A gantry carriage pulls an energy chain along a tray behind it. Design the arm between the two. Datum: the top rear edge of the carriage's deck, at the middle of the arm.

The deck has two M8 threads, 35 mm either side and 45 mm in front of the edge. The chain's end link lies on the arm, its underside 144 mm above the deck, held by two M6 screws 72 and 142 mm behind the edge. The tray's near wall stands 12 mm behind the edge and rises 27 mm above the deck. Loose cables in the tray reach 115 mm up, and the arm must pass over them.

Chain and cables weigh about 5 kg here; allow 100 N in any direction. Forty a year.

The arm has to climb before it reaches back, or it would strike the tray and its cables. A Z-shaped strip does this with two folds: 5 mm S235, laser-cut, 120 mm wide, bent on the brake and painted.

The 65 mm foot lies forward on the deck with two 9 mm holes. The upright stands flush with the deck's rear edge, so it keeps the full 12 mm to the tray wall. At 144 mm the sheet turns back and runs 177 mm past the edge, under the whole end link. Its underside is at 139 mm, 24 mm above the highest cables.

The chain's middle lies 32 mm above the sheet. With 100 N there in the worst direction, up and forward, the foot bends most at its screws, 231 mm from the load, where the holes leave 102 mm of width. The sheet sees about 54 MPa there and yields at 235 MPa, so it needs no rib. Two 6.6 mm holes take the chain's screws, with nuts below.

The part in CadQuery (millimetres):

```python
"""Y tow arm. Stands on z = 0 and reaches back (+y) over the tray; y = 0 is the upright's front face, 5 mm in front of the deck's rear edge."""

import cadquery as cq

PLATE = 20
SHEET = 5
TRAY_SHEET = 2
CLEAR = {4: 4.5, 6: 6.6, 8: 9, 10: 11, 12: 13.5, 16: 18, 20: 22}
FOOT_Z = 65
COLUMN_L = 1860
CAP_Z = FOOT_Z + PLATE + COLUMN_L
BEAM_W = 200
BEAM_H = 300
SOLE_Z = CAP_Z + PLATE
RUNWAY_Z = SOLE_Z + PLATE + BEAM_H / 2
RUNWAY_TOP = RUNWAY_Z + BEAM_H / 2
BLOCK_H = 48
FACE_GAP = 1
PINION_L = 60
SEAT_T = 12
TRUCK_T = PLATE
X_RAIL_Z = RUNWAY_TOP + SEAT_T
BRIDGE_BOTTOM = X_RAIL_Z + BLOCK_H + TRUCK_T
BRIDGE_TOP = BRIDGE_BOTTOM + BEAM_H
REDUCER_NOSE = 30
BLOCK_SUNK = 3
CARRIAGE_BACK = -BEAM_W / 2 - SEAT_T - BLOCK_H + BLOCK_SUNK
TOP_L = 310
TOP_Z = BRIDGE_TOP + SEAT_T + FACE_GAP + PINION_L + REDUCER_NOSE - PLATE
CHAIN_H = 64
CHAIN_R = 125
CHAIN_SCREWS = (-35, 35)
ARM_MIDDLE = 160
Y_TRAY_Z = 2640
Y_CHAIN_Y = BEAM_W / 2 + ARM_MIDDLE
Y_CHAIN_Z = Y_TRAY_Z + TRAY_SHEET + CHAIN_H / 2 + CHAIN_R  # the bend's middle
TOW_W = 120
Y_TOW_FOOT = 65
Y_TOW_Y = CARRIAGE_BACK + TOP_L - SHEET  # the upright's front face
Y_TOW_H, Y_TOW_L = Y_CHAIN_Z + CHAIN_R - CHAIN_H / 2 - TOP_Z, Y_CHAIN_Y + 70 - Y_TOW_Y
Y_TOW_SCREWS = [(-35, -40), (35, -40)]


# Sheet folded to an inner radius of one thickness
arm = (
    cq.Workplane("YZ")
    .moveTo(-Y_TOW_FOOT, 0)
    .lineTo(-SHEET, 0)
    .tangentArcPoint((SHEET, 2 * SHEET), relative=False)
    .lineTo(SHEET, Y_TOW_H - 2 * SHEET)
    .tangentArcPoint((2 * SHEET, Y_TOW_H - SHEET), relative=False)
    .lineTo(Y_TOW_L, Y_TOW_H - SHEET)
    .lineTo(Y_TOW_L, Y_TOW_H)
    .lineTo(2 * SHEET, Y_TOW_H)
    .tangentArcPoint((0, Y_TOW_H - 2 * SHEET), relative=False)
    .lineTo(0, 2 * SHEET)
    .tangentArcPoint((-SHEET, SHEET), relative=False)
    .lineTo(-Y_TOW_FOOT, SHEET)
    .close()
    .extrude(TOW_W / 2, both=True)
)

# Through holes along z
arm = (
    arm.copyWorkplane(cq.Workplane("XY", origin=(0, 0, Y_TOW_H)))
    .pushPoints(Y_TOW_SCREWS)
    .hole(CLEAR[8])
    .copyWorkplane(cq.Workplane("XY", origin=(0, 0, Y_TOW_H)))
    .pushPoints([(0, Y_CHAIN_Y - Y_TOW_Y + s) for s in CHAIN_SCREWS])
    .hole(CLEAR[6])
)

result = arm
```
